- The adjustable side of a board conveyor. It carries a belt with its pulleys and resists the board's clamping force.
- Datum: board-side face, mid-length, underside of the feet. y runs along the rail, z up.
- Feet: two sliding carriages at y = ±270, two M5 screws from below in each, 44 apart.
- Drive pulley's bearing, 24 x 5, at y = 416, z = 127.5. Idler stud M6 at y = -416, same height.
- Ball nut, 15 mm body, at y = 270, z = 45.5, with M3 screws 11 above and below.
- Belt bed guided by two M5 shoulder screws at y = ±100, z = 112.5.
- Clamp strip on top at z = 160.5, M3 screws at y = 0 and ±230. It pulls up with 200 N.
- Boards arrive at z = 155.5 and may be slightly askew.
- A table rises below to z = 88.5, out to y = ±228.
- Machine panels stand at y = ±443. The other lane starts 35 mm behind the face.
- Yearly need: 800.

All the interfaces lie in one upright plane, so a flat plate can carry them. I laser-cut it from 10 mm 6061 and anodise it black. Ten millimetres take the 5 mm bearing seat with a shoulder behind it, and M5 threads in the edge for the feet.

The rail is 880 mm long and 57 mm high, on two legs 60 mm wide. The legs start at y = ±240, 12 mm outside the rising table, and the rail's underside stays 15 mm above it. If the 200 N acted at mid-span between the legs, the rail would bend by 200 x 540³ / (48 x 69,000 x 154,000) = 0.06 mm.

After cutting, the bearing seat is bored to 23.99 mm, so that the bearing presses in. At both ends the face is milled back by 3.5 mm over 20 mm, which steers a skewed board in.

The model, in CadQuery:

```python
"""Moving rail. Heights are from the floor: the feet's underside lies at z = 744.5, and the board-side face at x = 35."""

import cadquery as cq

BELT_TOP = 900
CLAMP_Z = 905
FIXED_X, LANE_WIDTH, RAIL_T = 345, (50, 310), 10
MOVING_X = FIXED_X - LANE_WIDTH[1]
PULLEY_Y, PULLEY_R = 416, 27
PULLEY_Z = BELT_TOP - 1 - PULLEY_R
LEG_Y = 270
LEG_SCREW = 22
WIDTH_Z = 790
FOOT_Z, RAIL_END, RAIL_Z, LEAD_IN = (736, 744.5), 440, 848, (3.5, 20)
BED_GUIDES = [(-100, 857), (100, 857)]
FLANGE_SCREW_Y = (-230, 0, 230)
NUT_HOLES = [(0, 11), (0, -11)]
PITCH = {2: 0.4, 3: 0.5, 4: 0.7, 5: 0.8, 6: 1, 8: 1.25, 16: 2, 20: 2.5}

LEG_SCREW_Y = [s * LEG_Y + d for s in (1, -1) for d in (-LEG_SCREW, LEG_SCREW)]

middle = MOVING_X - RAIL_T / 2
foot = FOOT_Z[1]
board_face = cq.Workplane("YZ", origin=(MOVING_X, 0, 0))
top = cq.Workplane("XY", origin=(middle, 0, CLAMP_Z))
underside = cq.Workplane("XY", origin=(middle, 0, foot))

# A side frame on two legs
legs = underside.pushPoints([(0, -LEG_Y), (0, LEG_Y)]).rect(RAIL_T, 60).extrude(RAIL_Z - foot)
part = (
    cq.Workplane("XY", origin=(middle, 0, RAIL_Z))
    .box(RAIL_T, 2 * RAIL_END, CLAMP_Z - RAIL_Z, centered=(True, True, False))
    .union(legs)
    .edges("|X")
    .filter(lambda e: abs(e.Center().z - RAIL_Z) < 0.01 and abs(e.Center().y) < RAIL_END - 1)
    .fillet(12)
)

for s in (1, -1):  # IPC-SMEMA-9851 lead-in
    flare = [
        (MOVING_X, s * (RAIL_END - LEAD_IN[1])),
        (MOVING_X, s * RAIL_END),
        (MOVING_X - LEAD_IN[0], s * RAIL_END),
    ]
    part = part.cut(
        cq.Workplane("XY", origin=(0, 0, BELT_TOP - 2)).polyline(flare).close().extrude(CLAMP_Z - BELT_TOP + 2)
    )

# Holes through the board-side face
part = (
    part.copyWorkplane(board_face)
    .pushPoints([(-PULLEY_Y, PULLEY_Z)])
    .hole(6)
    .pushPoints(BED_GUIDES)
    .hole(5)
    .pushPoints([(PULLEY_Y, PULLEY_Z)])
    .cboreHole(22, 23.99, 5)
    .pushPoints([(LEG_Y, WIDTH_Z)])
    .hole(15.2)
    .pushPoints([(LEG_Y + u, WIDTH_Z + v) for u, v in NUT_HOLES])
    .hole(3)
)

# Blind tapped holes: the thread, then the tapping drill two pitches deeper
flange_screws = [(0, y) for y in FLANGE_SCREW_Y]
part = (
    part.copyWorkplane(top)
    .pushPoints(flange_screws)
    .circle(3 / 2)
    .cutBlind(-8)
    .copyWorkplane(top)
    .pushPoints(flange_screws)
    .circle((3 - PITCH[3]) / 2)
    .cutBlind(-(8 + 2 * PITCH[3]))
)
leg_screws = [(0, y) for y in LEG_SCREW_Y]
part = (
    part.copyWorkplane(underside)
    .pushPoints(leg_screws)
    .circle(5 / 2)
    .cutBlind(12)
    .copyWorkplane(underside)
    .pushPoints(leg_screws)
    .circle((5 - PITCH[5]) / 2)
    .cutBlind(12 + 2 * PITCH[5])
)

result = part
```
